This is the left side member of the fixed ladder in a folding indoor climbing frame for toddlers. Measure down its centre line from the upper of two 8 mm steel barrels, which tie it to a side plate; the other is at 100 mm. The plate lies flat on the rail's outer face, 277.5 mm from the frame's middle.

Five rungs, 27.7 mm dowels, meet it squarely at 50, 195, 340, 485 and 630 mm. They end 269 mm from the middle and have a 3.7 mm pilot hole, 44 mm deep, in each end.

In use the rail leans 23 degrees, and the floor crosses its centre line at 755 mm. Seen from inside, foot down, a swinging ladder folds up on the right and leaves 36 mm from the centre line.

Worst load: 569 N up at the foot, which bends the rail by 146 N m at the lower barrel. We need 20,000 a year.

The rail has to hold five dowels, take two barrels and stand flat at a lean. I rout it from 15 mm plywood, whose crossed plies resist splitting at the holes and at the pointed toe.

With the outer face against the plate, the inner face is 262.5 mm from the middle, so the rungs enter 6.5 mm. The 28 mm sockets are that deep and leave 8.5 mm of wood. A 5.2 mm hole through each takes a screw into the pilot, countersunk outside so that the plate sits flat over the top one.

The rail is 70 mm wide, which keeps 1 mm from the folding ladder. Bending is 146,000 / 12,200 = 12 MPa, low for plywood. The barrels get 8.2 mm holes.

The foot is cut at 23 degrees, with the long edge on the left, away from the swinging ladder. Its toe is rounded to 12 mm and its heel to 8 mm. The top is a half circle, and the outer edges are rounded to 1.5 mm for small hands.

CAD program (CadQuery, mm):

```python
"""Fixed rail left."""

from math import radians, tan
import cadquery as cq

PLY = 15
EDGE_R = 1.5
LEAN = 23  # of each ladder when open
RAIL_W = 70
TOE_R = 12
HEEL_R = 8
FIXED_LENGTH = 755  # upper bolt to sole, on the centre line
BOLT_PITCH = 100
RUNGS = 5
FIXED_PITCH = 145
FIXED_RUNGS = [BOLT_PITCH / 2 + i * FIXED_PITCH for i in range(RUNGS)]  # below the upper bolt
SOCKET_D, SOCKET_LEAD_IN = 28, 0.5
SOCKET_DEPTH = 6.5
SLEEVE_D = 8  # barrel of an M6 sleeve nut
SLEEVE_HOLE = SLEEVE_D + 0.2
SCREW_HEAD = 8
SCREW_HOLE = 5.2
LEFT = -1


def rail_blank(length, toe):
    """Round top about the origin, foot toward +X; toe is the side of the long edge, +1 or -1 in Y."""
    slant = RAIL_W / 2 * tan(radians(LEAN))
    toe_corner, heel_corner = (length + slant, toe * RAIL_W / 2), (length - slant, -toe * RAIL_W / 2)
    return (
        cq.Workplane("XY")
        .moveTo(0, toe_corner[1])
        .lineTo(*toe_corner)
        .lineTo(*heel_corner)
        .lineTo(0, heel_corner[1])
        .threePointArc((-RAIL_W / 2, 0), (0, toe_corner[1]))
        .close()
        .extrude(PLY)
        .edges(cq.selectors.NearestToPointSelector((*toe_corner, PLY / 2)))
        .fillet(TOE_R)
        .edges(cq.selectors.NearestToPointSelector((*heel_corner, PLY / 2)))
        .fillet(HEEL_R)
        .faces("|Z")
        .edges()
        .fillet(EDGE_R)
    )


def make_rail(toe, length, depth, screws, sleeves):
    """Outer face on z = 0, sockets in the inner face above."""
    rail = (
        rail_blank(length, toe)
        .faces(">Z")
        .workplane(origin=(0, 0, 0))
        .pushPoints([(x, 0) for x in screws])
        .hole(SOCKET_D, depth)
    )
    rail = (
        rail.faces(">Z")
        .edges("%CIRCLE")
        .filter(lambda edge: abs(edge.radius() - SOCKET_D / 2) < 0.01)
        .chamfer(SOCKET_LEAD_IN)
    )
    rail = (
        rail.faces("<Z")
        .workplane(origin=(0, 0, 0))
        .pushPoints([(x, 0) for x in screws])
        .cskHole(SCREW_HOLE, SCREW_HEAD, 90)
    )
    return (
        rail.faces(">Z")
        .workplane(origin=(0, 0, 0))
        .pushPoints([(x, 0) for x in sleeves])
        .hole(SLEEVE_HOLE)
    )


result = make_rail(LEFT, length=FIXED_LENGTH, depth=SOCKET_DEPTH, screws=FIXED_RUNGS, sleeves=[0, BOLT_PITCH])
```
